- Lever from a hip drive's output to the leg strut, 1,000 a year.
- Datum: hip axis on the output flange's face; z outward, "down" along the leg, in mm.
- Flange: 12 mm recess, 2 deep; six M3 on a 24 circle, from 30° off the leg line; two 3 mm dowels on the same circle, 60° either side of straight up.
- A fixed plate with a 38.5 bore lies between, its inboard face at z = -2. A guard's floor lies at z = -9. A self-adhesive PET glide, 0.8 thick, covers the lever's back and screws; the guard slides on it when the hip presses it in.
- A ring magnet, bore 33 with a flat 15.5 above the axis, sits round the hub.
- The guard hangs on an M3 shoulder screw on the axis, in a cup 12.4 across that reaches z = -4.5.
- Strut: 34 wide over its bushes, on a 6 mm fore-and-aft pin 64 down, at z = 0. The drive's housing reaches 46 down.
- End stops meet its edges 13 either side of the leg line, 27 from the axis, with 667 N.
- 18 N m, plus 4.8 N m of twist with the leg straight down and 7.3 N m with it 45° out. Sweat, drizzle.

The lever has 7 mm between plate and guard. I give it 5.2 mm, from z = -8 to -2.8, which leaves 0.8 mm to the plate and 1 mm to the guard. The glide takes 0.8 mm of the latter, so 0.2 mm stays free there. Below the housing it grows into two knuckles 16 mm deep, which bring the pin back to z = 0.

It is milled from a 7075 block on both faces, then anodised. The arm is 26 mm wide with a 24 x 12 mm window. Beside the window some 16.6 N m remains, and over 528 mm³ that bends it in its plane with 31 MPa; the twist adds to this, but the alloy has ample reserve.

The fork leaves 34.6 mm for the strut between cheeks 7.7 mm thick, and their holes are reamed in line. A 33 mm hub passes the plate's bore. It carries the flat for the magnet and a short pilot for the flange. The six screws are countersunk, and a 14 mm recess takes the guard's cup.

CAD program (build123d, mm):

```python
"""Crank."""

import math
from build123d import *

LEAD = 0.3
SLIP = 0.06
CLEAR = {2: 2.2, 3: 3.4, 4: 4.2, 5: 5.2}
SINK_D = 6.8  # ISO 10642 M3
CARRIER_D = 33
PILOT_D = 12
PILOT_DEPTH = 2
FLANGE_R = 12
PIN_D = 3
HUB_FLAT = 15.5
HINGE_R, KNUCKLE, KNUCKLE_ROUND, FORK_W, FORK_GAP, FORK_ROOT = 64, 16, 6, 50, 34.6, 55.5
CRANK_BACK, CRANK_FACE, CRANK_D, CRANK_W, CRANK_FLARE = -8, -2.8, 35, 26, (42, 51)
CRANK_WINDOW = (32, 24, 12)
KEEP_Z = -3.5
KEEP_BORE = 14
HINGE_D = 6


def polar(radius, angle):
    return radius * math.cos(math.radians(angle)), radius * math.sin(math.radians(angle))


def circle_of(radius, count, start=0):
    return [polar(radius, start + 360 * k / count) for k in range(count)]


def broken(corners):
    """The points (diameter, z) of a turned outline; a third number is that corner's chamfer."""
    points = []
    for k, (d, z, *edge) in enumerate(corners):
        for other in (corners[k - 1], corners[(k + 1) % len(corners)]) if edge else [None]:
            way = Vector((other[0] - d) / 2, other[1] - z).normalized() * edge[0] if edge else Vector()
            points.append((d + 2 * way.X, z + way.Y))
    return points


def half_section(corners):
    with BuildSketch(Plane.XZ) as section:
        with BuildLine():
            Polyline([(d / 2, z) for d, z in broken(corners)], close=True)
        make_face()
    return section.sketch


def rounded(corners):
    """A polygon whose corners (x, y, radius) are rounded."""
    with BuildSketch() as shape:
        with BuildLine():
            Polyline([c[:2] for c in corners], close=True)
        make_face()
        for x, y, radius in corners:
            if radius:
                fillet(shape.vertices().sort_by_distance((x, y, 0))[0], radius)
    return shape.sketch


def drill(places, d, start, end):
    """Holes along z between two heights, in the piece that is being built."""
    with Locations([(x, y, (start + end) / 2) for x, y in places]):
        Cylinder(d / 2, abs(end - start), mode=Mode.SUBTRACT)


def sink(places, d, face, way):
    """90 degree countersinks of diameter d in a face that looks up (1) or down (-1)."""
    with Locations([Pos(x, y, face) * Rot(90 + 90 * way, 0, 0) for x, y in places]):
        Cone(d / 2, 0.5, d / 2 - 0.5, align=(Align.CENTER, Align.CENTER, Align.MIN), mode=Mode.SUBTRACT)


FLANGE_SCREWS = circle_of(FLANGE_R, 6, 30)
FLANGE_DOWELS = [polar(FLANGE_R, a) for a in (60, -60)]
CRANK_END = HINGE_R + KNUCKLE / 2


def crank_outline():
    half = [(0, CRANK_W / 2, 0), (-CRANK_FLARE[0], CRANK_W / 2, 10), (-CRANK_FLARE[1], FORK_W / 2, 8), (-CRANK_END, FORK_W / 2, 0),
            (-CRANK_END, FORK_GAP / 2, 0), (-FORK_ROOT, FORK_GAP / 2, 3.2)]
    fork = rounded(half + [(x, -y, r) for x, y, r in half[::-1]])
    with BuildSketch() as outline:
        Circle(CRANK_D / 2)
        add(fork)
        fillet([v for v in outline.vertices() if -CRANK_D / 2 < v.X < 0], 10)
    return outline.sketch


def crank_window():
    with BuildSketch() as window, Locations((-CRANK_WINDOW[0], 0)):
        SlotOverall(*CRANK_WINDOW[1:])
    return window.sketch


with BuildPart() as crank:
    with BuildSketch(Plane.XZ):
        add(rounded([(-CRANK_END, CRANK_BACK, KNUCKLE_ROUND), (CRANK_D, CRANK_BACK, 0), (CRANK_D, CRANK_FACE, 0), (KNUCKLE - CRANK_END, CRANK_FACE, 0),
                     (KNUCKLE - CRANK_END, KNUCKLE / 2, KNUCKLE_ROUND), (-CRANK_END, KNUCKLE / 2, KNUCKLE_ROUND)]))
    extrude(amount=FORK_W, both=True)
    extrude(crank_outline(), KNUCKLE, both=True, mode=Mode.INTERSECT)
    extrude(crank_window(), KNUCKLE, both=True, mode=Mode.SUBTRACT)
    revolve(half_section([(0, CRANK_FACE), (CARRIER_D, CRANK_FACE), (CARRIER_D, 0), (PILOT_D - SLIP, 0), (PILOT_D - SLIP, PILOT_DEPTH - 0.3, LEAD), (0, PILOT_DEPTH - 0.3)]))
    with Locations((HUB_FLAT, 0, CRANK_FACE)):
        Box(CRANK_D, CRANK_D, KNUCKLE, align=(Align.MIN, Align.CENTER, Align.MIN), mode=Mode.SUBTRACT)
    drill([(0, 0)], KEEP_BORE, CRANK_BACK, KEEP_Z)
    drill([(0, 0)], 3, KEEP_Z, PILOT_DEPTH)
    drill(FLANGE_SCREWS, CLEAR[3], CRANK_BACK, 0)
    sink(FLANGE_SCREWS, SINK_D, CRANK_BACK, -1)
    drill(FLANGE_DOWELS, PIN_D + 0.02, CRANK_BACK, 0)
    sink(FLANGE_DOWELS, PIN_D + 2 * LEAD, 0, 1)
    with Locations((-HINGE_R, 0, 0)):
        Cylinder(HINGE_D / 2, FORK_W, rotation=(90, 0, 0), mode=Mode.SUBTRACT)

result = crank.part
```
